The height sensor on a toy quadcopter's circuit board must feel the air's pressure but not the draught from the propellers. Design what goes round it. The sensor is 2 × 2.5 mm and 0.95 high. A flat, closed face of the body, 7 mm across and centred on the sensor, stands 2.1 mm above the board. The nearest other component is 6.8 mm from the sensor's middle. The board is unscrewed from the body for service, and the piece should stay with the board. It has no load beyond its own squeeze, in dry air. Yearly need: 200,000.

Open-cell foam lets slow pressure changes through and damps gusts, so a plain ring does the job. It is die cut from self-adhesive sheet. Only the board side has adhesive, so the board comes off the body freely.

The window is 4 mm, since the sensor measures 3.2 across its corners. The outside is 10 mm, which leaves 1.8 to the nearest component and a 3 mm wall for the air to seep through. The body's face covers the window and overlaps the foam by 1.5 all round.

The sheet is 3 mm thick and is squeezed to 2.1, by 30 %. That keeps it in contact when the parts vary by a few tenths.

The model, in CadQuery:

```python
"""Barometer foam. It sticks to the board only. The air's pressure reaches the sensor in its window through the open cells of its wall."""

import cadquery as cq

# this ring is die cut, and has no draft
FOAM_D = 10
FOAM_WINDOW_D = 4
FOAM_T = 3

result = cq.Workplane("XY").circle(FOAM_D / 2).circle(FOAM_WINDOW_D / 2).extrude(FOAM_T)
```
